A servo motor in a closed aluminium pod loses about 105 W, and most of it should leave through the pod's floor. You are designing the lower half of that path.

Measure rearward from the motor's flange and down from its flat underside. The floor is a saddle of 80 mm radius about the motor's axis, which lies 50 mm above the underside; it ends at 92 mm. A sliding wedge, 70 mm wide, lies against the motor. Its lower face slopes down at 8° and stands 3.2 mm below the motor at 10 mm. Graphite foil, 0.2 mm thick, lies on both faces of your part.

A fixed foot stands at 0 and can take thrust. An M6 screw runs lengthwise 22 mm below the motor. The wedge presses with 440 N. The frame runs at up to 85 °C. We build 600 a year, and the part must go in after the motor.

This is a block of metal that fills the space between a slope and a bore, and conducts. Milled 6061 does both, and at this number an extrusion would still need its ramp cut.

The underside has a 79.8 mm radius, which leaves 0.2 mm for the foil. The top is one plane at 8°, parallel to the wedge. The block is 70 mm wide like the wedge and 90 mm long, so it stays on the saddle. Its front end butts against the foot, which stops it from travelling when the wedge is drawn in.

At the middle it is about 28 mm thick in front and 15 mm at the rear. Over 70 × 80 mm and a mean of some 20 mm, aluminium passes about 167 × 0.0056 / 0.02 = 47 W/K, so 105 W costs little more than 2 K.

A 7 mm hole lets the M6 screw through lengthwise, with about 4 mm of metal left below it.

The part in CadQuery (millimetres):

```python
"""Heat shoe. x runs rearward from the motor's flange, z down from its underside; the shoe lies in the saddle and butts against the foot at x = 0."""

import math

import cadquery as cq

CAP_BORE = 160
MOTOR_W = 100
BRIDGE_W, BRIDGE_ANGLE, SHOE_L = 70, 8, 90
WEDGE_TIP = 10
WEDGE_TIP_T = 3
FOIL_T = 0.2
BRIDGE_SCREW_R = 72
BRIDGE_HOLE_D = 7
SHOE_R = CAP_BORE / 2 - FOIL_T


def ramp_z(x):
    """Height of the shoe's sloping face at x, one foil off the wedge."""
    slope = math.radians(BRIDGE_ANGLE)
    return FOIL_T + WEDGE_TIP_T + (x - WEDGE_TIP) * math.tan(slope) + FOIL_T / math.cos(slope)


# the shoe's side profile, rounded by a cylinder about the motor's axis
saddle = cq.Workplane("YZ", origin=(0, 0, -MOTOR_W / 2)).circle(SHOE_R).extrude(SHOE_L)
screw_hole = (
    cq.Workplane("YZ", origin=(0, 0, BRIDGE_SCREW_R - MOTOR_W / 2))
    .circle(BRIDGE_HOLE_D / 2)
    .extrude(SHOE_L)
)

result = (
    cq.Workplane("XZ")
    .polyline([(0, ramp_z(0)), (SHOE_L, ramp_z(SHOE_L)), (SHOE_L, SHOE_R), (0, SHOE_R)])
    .close()
    .extrude(BRIDGE_W / 2, both=True)
    .intersect(saddle)
    .cut(screw_hole)
)
```
